Please design the roller that guides a lifting carriage in an upright channel.

The channel's two facing tracks are milled flat in S355 steel, 48 mm apart and 32 mm deep. The roller bears on one track at a time and must not jam between them. It turns on a fixed 20 mm journal, between two shoulders 20.4 mm apart. A dry plain bush, 20 mm bore, 23 mm outside and 20 mm long, is pressed into it.

The load is up to 4 kN, radial, at walking pace or less, over a travel of 120 mm. The channel is dry and indoors. Yearly need: 1200, four to a truck.

Contact pressure on the softer track decides this part, so the roller is as large as the channel allows. At 47.4 mm it has 0.6 mm of play between the tracks.

It is 20 mm wide, which leaves 0.4 mm of float between the shoulders. Edge chamfers of 1.5 mm keep the corners from digging in and leave 17 mm of tread. At 4 kN the peak pressure is 0.418 x √(4000 x 210000 / (17 x 23.7)) = 600 MPa. S355 starts to yield under the surface at about 1.8 x 355 = 640 MPa, so the margin is thin and a wider chamfer would use it up.

The roller is turned from 42CrMo4, harder than the track. The 23 mm bore has 0.5 mm lead-ins for pressing the bush, which sees 4000 / (20 x 20) = 10 MPa.

CAD program (build123d, mm):

```python
"""Guide roller."""

import math
from build123d import *

BUSH_OD = {16: 18, 20: 23, 25: 28, 40: 44}  # ISO 3547
LEAD = 0.5  # lead-in chamfer
GUIDE_D = 47.4
GUIDE_W = 20


def outline(points, mode=Mode.ADD):
    """A polygon in the open sketch. A third number rounds that corner, or chamfers it if negative."""
    corners, spots = [], [Vector(*p[:2]) for p in points]
    for k, p in enumerate(points):
        here, size = spots[k], p[2] if len(p) > 2 else 0
        back, on = (spots[k - 1] - here).normalized(), (spots[(k + 1) % len(spots)] - here).normalized()
        half = math.radians(back.get_angle(on)) / 2
        run = size / math.tan(half) if size > 0 else -size
        crest = here + (back + on).normalized() * (size / math.sin(half) - size) if size > 0 else None
        corners.append((here + back * run, crest, here + on * run))
    edges = []
    for (start, crest, end), after in zip(corners, corners[1:] + corners[:1]):
        if crest is not None:
            edges.append(Edge.make_three_point_arc(start, crest, end))
        for a, b in ([(start, end)] if crest is None else []) + [(end, after[0])]:
            if (b - a).length > 1e-6:
                edges.append(Edge.make_line(a, b))
    add(Face(Wire(edges)), mode=mode)


with BuildPart() as roller:
    with BuildSketch(Plane.XZ):
        outline([(BUSH_OD[20] / 2, 0, -LEAD), (GUIDE_D / 2, 0, -1.5), (GUIDE_D / 2, GUIDE_W, -1.5), (BUSH_OD[20] / 2, GUIDE_W, -LEAD)])
    revolve(axis=Axis.Z)

result = roller.part
```
